The inner face of a coil lifter's leg carries five sensors and a distribution box. Fitters want them on one carrier that can be wired on the bench and swapped whole.

- Depths count from the leg's top, on its centreline.
- Four M30 sensors at depths 400, 545, 690 and 1,165. Each is held in a steel guard ring 12 mm high, welded to the carrier.
- One M18 × 1 light sensor at 1,235, screwed into the carrier.
- Distribution box behind the carrier at 860, with two M4 screws 156 apart along the leg.
- The leg has M6 threads at ±42, at depths 472, 860 and 1,215.
- Soft liners on both sides, from depth 625 to 1,240, leave 120 mm between them and stand 20 mm off the leg. Nothing rigid may reach the coil before they do.
- The leg's face is notched down to depth 280, and again from 1,273.
- Behind the carrier it has a 46 mm hole for each M30 sensor, a 22 mm hole for the light sensor and a 38 × 182 mm window for the box.
- The leads of the two lowest sensors reach the box through a bore in the leg's foot. The box also takes two leads from the foot, and the trunk cable.
- 50 a year.

The guards are 12 high and the liners 20, so the carrier can be at most 8 thick. A flat strip of 6 mm S235 puts the guards 18 mm off the leg, 2 mm behind the liners' faces. It carries no coil load, so mild steel is enough, and it takes the guards' welds well.

The guards at 400 and 545 stand above the liners, and there 2 mm is too little. The highest guard, 90 mm across, ends 270 mm above the liners, so a tall coil whose face leans by more than 0.4° would meet bare steel first. These two guards therefore carry a ring of the liners' polyurethane, 2 mm thick, 66 mm inside and 84 mm outside, glued to their flat faces after welding. It brings them to 18 + 2 = 20 mm off the leg, level with the liners, and a leaning coil meets the ring instead of the steel. The rings are checked along with the liners, because a lost one bares the steel again.

At 110 wide it leaves 5 mm to the liner on each side. It runs from depth 335 to 1,260, between the leg's two notches, so one strip holds everything.

All the openings are laser-cut, with 32 mm holes behind the M30 sensors. The M4 holes and the M18 × 1 hole are tapped in the strip itself: the box screws on from behind, and the light sensor needs only a lock nut. The set can't go on the leg wired, though. Each sensor sits in its own hole in the leg and the box in the window, so a plugged lead would loop round the steel between them. The leads of all five sensors are passed in through their holes, those of the two lowest on through the foot, and out at the window. They are plugged in with the strip held off the leg, as are the foot's own two leads and the trunk cable. To swap the set, the fitter takes out six M6 screws, draws the strip forward, parts these eight plugs and draws the five sensors' leads out. Before the set can be wired on the bench, the leg needs a slot for the leads that joins all these openings and runs on into the foot's bore, and its strength must be worked out with that slot. The leg doesn't have that slot yet.

The part in build123d (millimetres):

```python
"""Sensor strip."""

from build123d import *

SADDLE = 1260
SWITCH_D = 18
UPPER_EYE_AT = SADDLE - 25
STRIP_W, STRIP_T, STRIP_TOP, STRIP_L = 110, 6, 335, 925
SENSORS_AT = (400, 545, 690, 1165)  # the lowest sees coils from 730 across; the guards of the first two get soft rings, 2 thick
STRIP_SCREWS = [(y, -depth) for y in (-42, 42) for depth in (472, 860, 1215)]
SENSOR_D = 30
SPLITTER_AT = 860
SPLITTER_SCREWS = 156
CLEAR = {4: 4.5, 5: 5.5, 6: 6.6, 8: 9, 10: 11, 12: 13.5, 16: 17.5, 20: 22}
DOWN = (Align.CENTER, Align.CENTER, Align.MAX)


def hole(d, depth):
    Cylinder(d / 2, depth, align=DOWN, mode=Mode.SUBTRACT)


with BuildPart() as strip:
    with BuildSketch():
        with Locations((0, -STRIP_TOP - STRIP_L / 2)):
            RectangleRounded(STRIP_W, STRIP_L, 12)
        with Locations(*[(0, -depth) for depth in SENSORS_AT]):
            Circle(SENSOR_D / 2 + 1, mode=Mode.SUBTRACT)
        with Locations(*STRIP_SCREWS):
            Circle(CLEAR[6] / 2, mode=Mode.SUBTRACT)
    extrude(amount=STRIP_T)
    with Locations((0, -SPLITTER_AT, STRIP_T)):
        with GridLocations(0, SPLITTER_SCREWS, 1, 2):
            hole(4, STRIP_T)
    with Locations((0, -UPPER_EYE_AT, STRIP_T)):
        hole(SWITCH_D, STRIP_T)  # M18 x 1

result = strip.part
```
